Behind the work space of an enclosed laser machine is an opening that nobody needs to look through. Close it so that no infrared light (900 to 1,070 nm) escapes, yet a fitter can take the cover off with a hand tool.

The opening is 1,200 mm wide between two posts and 509 mm high between two rails. Posts and rails are 60 mm wide and their outer faces are flush. Each post and rail has two slots along its face, centred 15 and 45 mm from the opening's edge. M5 nuts can sit anywhere along them.

The cover must be earthed by a stud welded to its inside. It carries no load but its own weight and an occasional shove. Indoor use. 40 a year.

A flat steel sheet is opaque at any wavelength and takes a welded earth stud, which a plastic panel could not. Since it lies on flush faces, it needs no folds: laser cutting gives the whole shape.

It is 1,250 × 559 mm, so it laps the posts and the rails by 25 mm. Where the sheet lies tight, light would have to creep along the metal faces to get out. The lap leaves 10 mm of sheet beyond the screws, which go into the nearer slots, 15 mm from the opening.

Twelve M5 screws hold it, four to a rail and two to a post, at a pitch of 320 mm. At 1.5 mm thick it weighs 8.2 kg, which one fitter can lift away.

The screws in the posts are there for the light, not for the weight. With screws in the rails alone, the upright edges would be free for the 539 mm between the rows, and a bow of 1 mm there would open a straight way out across a lap of 10 mm. The 25 mm lap makes room for screws in the posts, which hold these edges down.

The corners have a 3 mm radius and the edges are dressed, because it is handled bare-handed. It is powder-coated after the stud is welded on, with the stud masked so that the earth wire meets bare metal.

The part in CadQuery (millimetres):

```python
"""Upper rear cover. Its inner face lies on z = 0; y = 0 is the lower row of screws, 15 below the opening's edge."""

import cadquery as cq

CLEAR = {3: 3.4, 4: 4.5, 5: 5.5, 6: 6.6, 8: 9.0}
WIDTH = 1320
POST, SLOT_PITCH = 60, 30
SLOT = SLOT_PITCH / 2
SPAN_X = WIDTH - 2 * POST
DECK_Z = 800
DECK_T = 19
WAIST_Z = DECK_Z - DECK_T - POST / 2
HEADER_Z = 1320
SHEET = 1.5
COVER_LAP, COVER_SCREW_U = 10, (-480, -160, 160, 480)  # margin beyond the screws; places of the rails' screws from mid-width
UPPER_COVER_Z = (WAIST_Z + SLOT, HEADER_Z - SLOT)
POST_SCREW_X = SPAN_X / 2 + SLOT  # in the posts' slots nearer the opening
POST_SCREWS = [(x, (UPPER_COVER_Z[1] - UPPER_COVER_Z[0]) / 2 + y) for x in (-POST_SCREW_X, POST_SCREW_X) for y in (-160, 160)]  # they hold the upright edges against light


def cover_screws(levels, columns):
    return [(u, z - levels[0]) for u in columns for z in levels]


def cover(left, right, levels, columns=COVER_SCREW_U):
    """A flat sheet that laps onto the rails and the posts."""
    rise = levels[1] - levels[0]
    return (
        cq.Workplane("XY")
        .center((left + right) / 2, rise / 2)
        .rect(right - left, rise + 2 * COVER_LAP)
        .extrude(SHEET)
        .edges("|Z")
        .fillet(3)
        .faces(">Z")
        .workplane(origin=(0, 0, 0))
        .pushPoints(cover_screws(levels, columns))
        .hole(CLEAR[5])
    )


result = (
    cover(-POST_SCREW_X - COVER_LAP, POST_SCREW_X + COVER_LAP, UPPER_COVER_Z)
    .faces(">Z")
    .workplane(origin=(0, 0, 0))
    .pushPoints(POST_SCREWS)
    .hole(CLEAR[5])
)
```
